Three slotted light switches stand along the side of a linear axis, each on its own bracket; 1,500 brackets a year. Heights are from the line of the fixing screws, distances outward from the body's side; mm.
- Fixing: M3 button-head screws, heads 5.7 across, in nuts that slide along a slot in the body, so the switch point can be set.
- The switch's foot sits at height 8, its centre 15 out, with two M3 holes 19 apart along the body.
- Its plug, 7 × 4, is fitted first and goes in with the switch. It hangs to 8 below the foot, centred 13.5 out.
- Up to three 2 mm leads run lengthwise below the switch and need shelter and tying.
- Neighbouring brackets can be as close as 56 between centres. The machine bed lies 7.5 below the screw line.

A channel open below answers both needs: its top is the switch's shelf, and its outer leg hides plug and leads. I cut it by laser from 1.5 mm DC01 steel and bend it twice. It is 55 mm long, which leaves 1 mm between the closest neighbours, and 22 mm wide. The legs are 13 mm deep and end 2.5 mm above the machine bed.

The fixing screws sit 34 mm apart in the inner leg, behind the outer one. In line with each, an opening 6.5 mm wide runs through the outer leg and its bend, so screw and key pass straight in.

The shelf is too thin for good M3 threads, so it has 4.2 mm holes for clinch nuts. Between them a window of 8.5 × 5 mm lets the plug come through with its switch. Two small holes at each end take cable ties. They are 3 mm wide, because the common tie, 2.5 × 1 mm, measures 2.7 mm across its corners and would stick in a 2.5 mm hole; that still leaves 1.5 mm of steel to the bracket's ends. The bracket is tumbled and blackened, which also keeps stray reflections down.

CAD program (FreeCAD, mm):

```python
"""Sensor bracket. A channel, open below. Origin in the shelf's top, at the face that lies on the base."""

import FreeCAD as App
import Part
from FreeCAD import Vector

CLEAR = {3: 3.4, 4: 4.5, 5: 5.5, 6: 6.6}
BODY_W = 120
SLOT_Z = 7.5
SENSOR_Y = -75
BRACKET_L, BRACKET_W, BRACKET_T, BRACKET_Z, BRACKET_LEG = 55, 22, 1.5, 15.5, 13
BRACKET_HOLES_L, ACCESS_D, ACCESS_IN = 34, 6.5, 3.5
SIGHT_W, SIGHT_IN, SIGHT_DOWN = 5.5, 4.5, 3.5  # an opening through the inner bend, over each screw
TIE_HOLE_D, TIE_HOLES = 3, [(x, y) for x in (-24.5, 24.5) for y in (-8, -16)]  # for cable ties, 2.7 across their corners, at both ends of the shelf
SENSOR_HOLES_L = 19
PLUG_WINDOW = (8.5, 5, 1)
PLUG_Y = 1.5  # toward the base, which keeps its window off the outer bend
CLINCH_SHANK = (4.2, 0.9)
PLUS_Y = Vector(0, 1, 0)
MINUS_Y = Vector(0, -1, 0)


def block(width, height, inset, radius):
    """A block along the bracket, inset from its back and top, with its two long top edges rounded."""
    box = Part.makeBox(BRACKET_L, width, height, Vector(-BRACKET_L / 2, -inset - width, -inset - height))
    edges = [e for e in box.Edges if abs(e.CenterOfMass.x) < 1e-6 and abs(e.CenterOfMass.z + inset) < 1e-6
             and e.BoundBox.XLength > BRACKET_L / 2]
    return box.makeFillet(radius, edges)


t, screw_z, sensor_y = BRACKET_T, SLOT_Z - BRACKET_Z, SENSOR_Y + BODY_W / 2
bracket = block(BRACKET_W, BRACKET_LEG, 0, 2 * t)
bracket = bracket.cut(block(BRACKET_W - 2 * t, 2 * BRACKET_LEG, t, t))

cuts = []
for x in (-BRACKET_HOLES_L / 2, BRACKET_HOLES_L / 2):
    cuts.append(Part.makeCylinder(CLEAR[3] / 2, t, Vector(x, 0, screw_z), MINUS_Y))
    # a slot right through the outer bend lets the key reach the screw
    cuts.append(Part.makeBox(ACCESS_D, ACCESS_IN, -screw_z, Vector(x - ACCESS_D / 2, -BRACKET_W, screw_z)))
    cuts.append(Part.makeCylinder(ACCESS_D / 2, t, Vector(x, ACCESS_IN - BRACKET_W, -t)))
    cuts.append(Part.makeCylinder(ACCESS_D / 2, t, Vector(x, -BRACKET_W, screw_z), PLUS_Y))
    cuts.append(Part.makeBox(SIGHT_W, SIGHT_IN, SIGHT_DOWN, Vector(x - SIGHT_W / 2, -SIGHT_IN, -SIGHT_DOWN)))
    cuts.append(Part.makeCylinder(SIGHT_W / 2, t, Vector(x, -SIGHT_IN, -t)))

for x, y in TIE_HOLES:
    cuts.append(Part.makeCylinder(TIE_HOLE_D / 2, t, Vector(x, y, -t)))
plug_l, plug_w, plug_r = PLUG_WINDOW
window = Part.makeBox(plug_l, plug_w, t, Vector(-plug_l / 2, sensor_y + PLUG_Y - plug_w / 2, -t))
cuts.append(window.makeFillet(plug_r, [e for e in window.Edges if abs(e.CenterOfMass.z + t / 2) < 1e-6]))
for x in (-SENSOR_HOLES_L / 2, SENSOR_HOLES_L / 2):
    cuts.append(Part.makeCylinder(CLINCH_SHANK[0] / 2, t, Vector(x, sensor_y, -t)))

for tool in cuts:
    bracket = bracket.cut(tool)

result = bracket.removeSplitter()
Part.show(result)
```
